This part carries a drone motor's stator and bearings and bolts to the drone's arm. Heights are from the arm's face; 0° is where the leads leave.

- Four M4 screws from below, on a 30 mm circle at 45° to the leads, enter 5 to 8 mm.
- Two 6 x 13 x 5 bearings have their lower faces at 6.5 and 22. The lower one goes in from below and takes 50 N upward; together they take 2 N m of bending.
- The stator has a 16 mm bore with a flat 7.6 from the axis, at 0°. It sits from 13 to 28 and reacts 1.09 N m.
- Wires circle the axis at radius 9 to 12.5, from height 5.6 up.
- Three 3.9 mm lead joints lie side by side, centred at height 5.65. Insulation starts 20.6 from the axis; a tug must stop there. From 18.5 outward a heat-shrink sleeve with a 0.45 mm wall wraps joints, leads and what carries them, clear of the arm's face.
- Cooling air passes through.
- 10,000 a year.

The bearings must line up, so tube and both seats are turned in one holding from 6061-T6 bar; the rest is milled, and the part is anodised.

The seats are 12.985 mm for 13 mm rings, with an 11.5 mm bore between them. Its lower shoulder takes the thrust. The lower bearing enters through 13.4 mm.

The tube is 15.92 mm outside, which leaves a glue line in the stator, and a flat clocks the stack. The wall is thinnest there, 1.06 mm over the upper seat. A 17.6 mm shoulder sets the stack's height.

Four arms, 5.5 mm thick, end just under the wires and give the M4 threads more than seven turns. Three open hollows come within 11 mm of the axis and let air in.

An 11 mm wide tongue carries the joints. Its neck is relieved underneath for a tie round the insulated leads, and a barb at its tip, 0.6 mm deeper, stops the tie from sliding off.

The model, in build123d:

```python
"""Base."""

from math import cos, radians, sin, sqrt
from build123d import *

STATOR_BORE = 16
STATOR_FLAT = 7.6  # from the axis; clocks the core on the tube
SHEET = 0.2
SHEETS = 75  # a 15 mm stack
STACK_Z = 13
STACK_TOP = STACK_Z + SHEETS * SHEET
LEAD_IN = 0.3
BEARING_D = 13
BEARING_W = 5
LOWER_BEARING_Z = 6.5
UPPER_BEARING_Z = 22
BASE_H = 5.5
MOUNT_PCD = 30
MOUNT_THREAD = 4
MOUNT_HOLES = 4
BOSS_R = 4
WAIST = 11  # from the axis to the hollow between two arms
SHOULDER_D = 17.6
TUBE_D = STATOR_BORE - 0.08  # glue line
TUBE_FLAT = STATOR_FLAT - 0.05
TUBE_TOP = STACK_TOP
TUBE_BORE = 11.5
BEARING_SEAT = BEARING_D - 0.015  # N7, held to +-0.005; retaining compound keeps the rings fast when the tube is hot
SEAT_ENTRY = BEARING_D + 0.4  # the lower bearing drops through this to its seat
BASE_BREAK = 0.2
TONGUE_W, TONGUE_END, TONGUE_R, TONGUE_TIP_R = 11, 24.5, 3.5, 1.6  # all three joints lie on its flat, and the leads are tied to it
TONGUE_Z, TONGUE_TOP, TONGUE_BREAK = 1.2, 3.7, 0.3
NECK_END = 23.3  # up to here there is room under the tongue for sleeve and tie
BARB_Z = 0.6  # the tongue's tip is deeper than its neck, so that the tie can't slip off


def polar(radius, angle, z=0):
    return Vector(radius * cos(radians(angle)), radius * sin(radians(angle)), z)


def turned(point, angle):
    return Vector(point).rotate(Axis.Z, angle)


def half_section(points):
    """The half section (radius, z) of a turned piece."""
    with BuildSketch(Plane.XZ) as section:
        Polygon(*points, align=None)
    return section.sketch


def flank_radius():
    """Radius of the hollow between two arms: it touches both bosses and passes WAIST from the axis."""
    boss = polar(MOUNT_PCD / 2, 180 / MOUNT_HOLES) - Vector(WAIST, 0)
    return (boss.length**2 - BOSS_R**2) / (2 * (boss.X + BOSS_R))


def star_outline():
    centre, boss = Vector(WAIST + flank_radius(), 0), polar(MOUNT_PCD / 2, 180 / MOUNT_HOLES)
    touch = boss + (centre - boss).normalized() * BOSS_R
    mirrored, step = Vector(touch.X, -touch.Y), 360 / MOUNT_HOLES
    with BuildSketch() as star:
        with BuildLine():
            for angle in (arm * step for arm in range(MOUNT_HOLES)):
                ThreePointArc(turned(mirrored, angle), polar(WAIST, angle), turned(touch, angle))
                ThreePointArc(turned(touch, angle), polar(MOUNT_PCD / 2 + BOSS_R, angle + step / 2), turned(mirrored, angle + step))
        make_face()
    return star.sketch


def root_centre():
    """Centre of the blend between the tongue's side and the boss next to it; the tongue's neck begins at its x."""
    boss, y = polar(MOUNT_PCD / 2, 180 / MOUNT_HOLES), TONGUE_W / 2 + TONGUE_R
    return Vector(boss.X + sqrt((BOSS_R + TONGUE_R) ** 2 - (boss.Y - y) ** 2), y)


def root_outline():
    """The web between two arms that carries the tongue."""
    boss, centre = polar(MOUNT_PCD / 2, 180 / MOUNT_HOLES), root_centre()
    touch, neck = boss + (centre - boss).normalized() * BOSS_R, Vector(centre.X, TONGUE_W / 2)
    with BuildSketch() as root:
        with BuildLine():
            Polyline((boss.X, 0), boss, touch)
            RadiusArc(touch, neck, -TONGUE_R)
            Line(neck, (neck.X, 0))
            mirror(about=Plane.XZ)
        make_face()
    return root.sketch


def tongue_outline():
    with BuildSketch() as tongue:
        Rectangle(TONGUE_END, TONGUE_W, align=(Align.MIN, Align.CENTER))
        fillet(tongue.vertices().group_by(Axis.X)[-1], TONGUE_TIP_R)
    return tongue.sketch


star, root, tongue, neck_x = star_outline(), root_outline(), tongue_outline(), root_centre().X
entry, seat, shoulder = SEAT_ENTRY / 2, BEARING_SEAT / 2, TUBE_BORE / 2
bore = half_section([
    (0, 0), (entry + LEAD_IN, 0), (entry, LEAD_IN), (entry, LOWER_BEARING_Z - 3 * LEAD_IN), (seat, LOWER_BEARING_Z - LEAD_IN),
    (seat, LOWER_BEARING_Z + BEARING_W), (shoulder, LOWER_BEARING_Z + BEARING_W),
    (shoulder, UPPER_BEARING_Z), (seat, UPPER_BEARING_Z), (seat, TUBE_TOP - LEAD_IN), (seat + LEAD_IN, TUBE_TOP), (0, TUBE_TOP)])
with BuildPart() as base:
    for outline, height, edge_break in ((tongue, TONGUE_TOP, TONGUE_BREAK), (star, BASE_H, BASE_BREAK)):
        with BuildSketch():
            add(outline)
        extrude(amount=height)
        chamfer(base.edges().group_by(Axis.Z)[-1], edge_break)
    with BuildSketch():
        add(root)
    extrude(amount=TONGUE_TOP)
    chamfer(base.edges().group_by(Axis.Z)[0], BASE_BREAK)
    # The tongue's neck and barb
    for start, end, depth in ((neck_x, NECK_END, TONGUE_Z), (NECK_END, TONGUE_END, BARB_Z)):
        with BuildSketch():
            with Locations(((start + end) / 2, 0)):
                Rectangle(end - start, TONGUE_W + 2)
        extrude(amount=depth, mode=Mode.SUBTRACT)
    # Bearing tube, with the stator's shoulder and flat
    with BuildSketch():
        Circle(SHOULDER_D / 2)
    extrude(amount=STACK_Z)
    with BuildSketch():
        Circle(TUBE_D / 2)
    extrude(amount=TUBE_TOP)
    chamfer(base.edges().group_by(Axis.Z)[-1], LEAD_IN)
    with BuildSketch(Plane.XY.offset(STACK_Z)):
        with Locations((TUBE_FLAT, 0)):
            Rectangle(TUBE_D, TUBE_D, align=(Align.MIN, Align.CENTER))
    extrude(amount=TUBE_TOP, mode=Mode.SUBTRACT)
    revolve(bore, Axis.Z, mode=Mode.SUBTRACT)
    with PolarLocations(MOUNT_PCD / 2, MOUNT_HOLES, 180 / MOUNT_HOLES):
        Hole(MOUNT_THREAD / 2, BASE_H)

result = base.part
```
